The service opening at the back of a robot's spring housing needs a lid that keeps oil mist and scale off the greased parts inside; it carries no load except knocks and is taken off now and then. Centred on the housing's axis, the opening is 88 mm across in a flat machined face about 137 mm across, with four M6 threads on a 112 mm circle. A moving rod inside stops 15 mm short of that face, and 3,000 lids are wanted each year.

A flat disc does all that is asked. It is laser-cut from S235 sheet and painted, with no further shaping.

The diameter is 132 mm. That overlaps the 88 mm opening by 22 mm all round and leaves the edge just inside the machined face, so no rim stands out to catch. Four 6.6 mm holes on the 112 mm circle have 10 mm from centre to edge.

At 4 mm thick the disc stays flat between four widely spaced screws and shrugs off a knock. It lies wholly outside the face, so the rod keeps its 15 mm.

The part in CadQuery (millimetres):

```python
"""Rear cover."""

import cadquery as cq

CLEARANCE = {3: 3.4, 4: 4.5, 5: 5.5, 6: 6.6, 8: 9, 10: 11, 12: 13.5, 16: 17.5}

REAR_COVER = (132, 4)

cover = (
    cq.Workplane("XY")
    .circle(REAR_COVER[0] / 2)
    .extrude(REAR_COVER[1])
    # rear cover screws
    .faces(">Z")
    .workplane()
    .polarArray(112 / 2, 45, 360, 4)
    .hole(CLEARANCE[6])
)

result = cover
```
